- Carries the rotating bell of a drone's outrunner motor, with the propeller on top; 5,600 rpm at most.
- Heights from the underside of the lower bearing's inner ring, in mm.
- Two 6800 bearings, bore 10, at 0 to 5 and 22 to 27, with a loose spacer between their inner rings.
- Bell cap: bore 10, from 27 to 37, resting on the upper inner ring. It must sit tight and true.
- The propeller's hub lies on the cap and has a recess 13 across, from 37 to 39.5.
- An M6 washer, 12 across, fits under the lower ring.
- The propeller pulls up with 86 N. Its torque goes straight from cap to hub.
- The bell must come off for bearing changes. Damp air. 800 a year.

Lift tries to draw the bell off its bearings, so the shaft is a tie bolt. A 13 mm head, 2 mm high, lies on the cap inside the hub's recess. At the other end an M6 thread, 10 mm deep, takes a screw with its washer. The shaft stops 0.3 mm short of the lower ring's face, so that the screw clamps cap, rings and spacer together. Bending then goes through the whole stack, not the shaft alone.

It is turned from 303 stainless, which cuts freely and stands damp, then passivated. The bearing seats are 9.99 mm, so the rings slide on. The cap's seat is 10.03 mm for a press fit. All three are turned in one chucking, so they run true to each other.

A 6.5 mm bore from the top saves weight. The screw's pull loads the 45 mm2 left far more than the lift does: an M6 stainless screw drawn up to about 6 kN puts 133 MPa on it, and the 86 N adds 2 MPa at most. Annealed 303 yields at 190 MPa or more, so it holds.

CAD program (build123d, mm):

```python
"""Motor shaft. Hollow. Its end screw clamps both inner rings and their spacer against the cap; without that screw the bell lifts off. The brief's height 0 is z = 12 here."""

from build123d import *

PITCH = {2.5: 0.45, 3: 0.5, 4: 0.7, 5: 0.8, 6: 1}
POD_TOP = 13.5
PILOT_H = 1.5
POST_TOP = 39
MOTOR_TOP = 49
SHAFT_D, SHAFT_BORE, SHAFT_HEAD, SHAFT_TAP = 10, 6.5, 13, 10
LOW_BEARING_Z = POD_TOP - PILOT_H
UP, DOWN = (0, 0, 1), (0, 0, -1)
UNDER = (Align.CENTER, Align.CENTER, Align.MAX)


def aim(point, way):
    """A place whose z points along way: where a screw's head or a hole's mouth lies."""
    return Plane(point, z_dir=way).location


def holes(d, depth, points, way=UP):
    with Locations(*[aim(p, way) for p in points]):
        Cylinder(d / 2, depth, align=UNDER, mode=Mode.SUBTRACT)


def outline(points, plane=Plane.XY, rounds=None):
    """A sketch of a polygon; a third number rounds that corner, rounds all the others."""
    with BuildSketch(plane) as sketch:
        with BuildLine():
            Polyline([p[:2] for p in points], close=True)
        make_face()
        for p in points:
            if radius := p[2] if len(p) > 2 else rounds:
                fillet(sketch.vertices().sort_by_distance((*p[:2], 0))[0], radius)
    return sketch.sketch


def turned(points):
    revolve(outline(points, Plane.XZ), Axis.Z)


SHAFT_END, SHAFT_TOP = LOW_BEARING_Z + 0.3, MOTOR_TOP + 2
SHAFT_FLOOR = SHAFT_END + SHAFT_TAP + 3


def motor_shaft_profile():
    r, seat, head = SHAFT_D / 2 - 0.005, SHAFT_D / 2 + 0.015, SHAFT_HEAD / 2 - 0.02  # the bearings slide on, the cap is pressed on
    return [(0, SHAFT_END), (r - 0.4, SHAFT_END), (r, SHAFT_END + 0.4), (r, POST_TOP), (seat, POST_TOP + 0.5), (seat, MOTOR_TOP),
            (head, MOTOR_TOP), (head, SHAFT_TOP - 0.4), (head - 0.4, SHAFT_TOP), (0, SHAFT_TOP)]


with BuildPart() as shaft:
    turned(motor_shaft_profile())
    holes(SHAFT_BORE, SHAFT_TOP - SHAFT_FLOOR, [(0, 0, SHAFT_TOP)])
    holes(6 - PITCH[6], SHAFT_FLOOR - SHAFT_END, [(0, 0, SHAFT_END)], DOWN)
    holes(6, SHAFT_TAP, [(0, 0, SHAFT_END)], DOWN)

result = shaft.part
```
